- Fills the space between a transformer's 24 V winding and the bobbin's flange, one at each end. It keeps the end turns away from the flange, where the surface path from the mains winding comes up.
- Underneath: a film barrier, 38.8 x 39.8 mm outside with 6.6 mm corners, reaching from flange to flange.
- Flanges: inner faces 35.1 mm apart, outline 48.8 x 50.2 mm, already in place.
- Beside it: the 24 V winding, four layers of 28 turns, wire 0.855 mm over its enamel. Its room ends 3.6 mm above the barrier, and a thin tape then covers everything.
- Surface path between the windings: at least 7 mm. The mains winding's own margin and the barrier's edge supply 3.3 mm of it.
- Test: 2,500 V for one minute. The coil runs at about 105 °C.
- Quantity: 200,000 a year.

Width is the real choice here. The surface path still lacks 7 - 3.3 = 3.7 mm, so the tape can't be narrower than that. The winding sets the upper limit: 28 turns in a helix take 29 wire widths, 29 x 0.855 = 24.8 mm, which leaves 10.3 mm for two margins. I take 5 mm each. The path becomes 8.3 mm, and the wire keeps 0.3 mm to spare.

The part is polyester tape, wound in place under tension. A ready-made closed ring that fits the barrier wouldn't pass over the larger flange.

It is built up 3.6 mm, level with the winding's room. All four layers then have a wall to stop their end turns, and the covering tape runs straight across without a step. The build is even all round, so the corners grow from 6.6 to 10.2 mm radius. The outline has no hollow for the tape to bridge.

CAD program (build123d, mm):

```python
"""Margin tape. Wound up to the secondary's height before it, and holds its end turns back from the flange."""

from build123d import *

TONGUE = 25.4
LAYERS = 50
SHEET_PITCH = 0.52  # with coat and burr: a stacking factor of 0.96
STACK = LAYERS * SHEET_PITCH
TONGUE_PLAY, STACK_PLAY = 0.4, 0.8
TUBE_WALL = 1.1
TUBE_R = 1.2
BORE_W, BORE_H = TONGUE + TONGUE_PLAY, STACK + STACK_PLAY
TUBE_W, TUBE_H = BORE_W + 2 * TUBE_WALL, BORE_H + 2 * TUBE_WALL
INNER_BUILD = 3.1
OUTER_BUILD = 2
BARRIER_T = 0.3
SECONDARY_BUILD = 3.6
SECONDARY_MARGIN = 5
OVER_PRIMARY = INNER_BUILD + OUTER_BUILD
OVER_BARRIER = OVER_PRIMARY + BARRIER_T
OVER_COIL = OVER_BARRIER + SECONDARY_BUILD
inner = OVER_BARRIER
outer = OVER_COIL
length = SECONDARY_MARGIN

with BuildPart() as layer:
    with BuildSketch(Plane.XZ):
        RectangleRounded(TUBE_W + 2 * outer, TUBE_H + 2 * outer, TUBE_R + outer)
        RectangleRounded(TUBE_W + 2 * inner, TUBE_H + 2 * inner, TUBE_R + inner, mode=Mode.SUBTRACT)
    extrude(amount=length / 2, both=True)

result = layer.part
```
